A water-driven generator rig has a raised deck. This part closes the deck beside the generator, keeps the leads off the gears below, and steadies a pivot plate that overhangs its own support.

Datum: left end of the deck rails, mid-depth, top of the rails.

- Two rails run along x, 20 wide, centred at y ±110. Their slots take M5 nuts anywhere; the thread lies 0.8 to 5.4 below the rail's face, and the slot is 6 deep.
- The pivot plate's top is level with the rails. It has M5 threads, 6 deep, at x 278, y ±68.
- A hard push on the paddle loads those two points with up to 330 N, one up and one down.
- The next deck plate begins at x 298. Cover at least x 60 to 290.
- Stay within the rails' outer faces, y ±120.
- Splashes of fresh water.
- One a year.

The part is flat with eight plain holes, so it is laser-cut from 3 mm 5052-H32, which stands fresh water uncoated.

It measures 252 x 238, from x 45 to 297, which leaves 1 mm to the next plate. Six 5.5 holes meet the rail slots at x 86, 182 and 278. The last pair is in line with the two pivot-plate holes, so the load goes straight across to the rails.

Each rail then reacts 330 × 136 / 220 = 204 N. At 42 from the rail screw that bends the plate with 8.6 N m. A strip about 60 wide, less the hole, sees roughly 105 MPa, against a yield near 190.

With 3 mm under the head, an M5 x 8 screw reaches 5 mm down. That fills most of the slot nut and stops 1 mm short of the slot's floor, and the same screw suits the pivot plate.

The part in OpenSCAD (millimetres):

```openscad
// Deck plate.

$fn = 96;

clearance_5 = 5.5;
deck_y = 110;
sheet_t = 3;
corner_r = 4;
deck_x0 = 45;
deck_x1 = 297;
deck_screws_x = [86, 182, 278];
rail_holes = [for (x = deck_screws_x, s = [-1, 1]) [x, s * deck_y]];
bearer_holes = [for (s = [-1, 1]) [deck_screws_x[2], s * 68]];  // into the upper pivot plate
table_d = 238;

module rounded_rectangle(size, r) {
    offset(r = r)
        square([size[0] - 2 * r, size[1] - 2 * r], center = true);
}

linear_extrude(height = sheet_t)
    difference() {
        translate([(deck_x0 + deck_x1) / 2, 0])
            rounded_rectangle([deck_x1 - deck_x0, table_d], corner_r);
        for (p = concat(rail_holes, bearer_holes))
            translate(p)
                circle(d = clearance_5);
    }
```
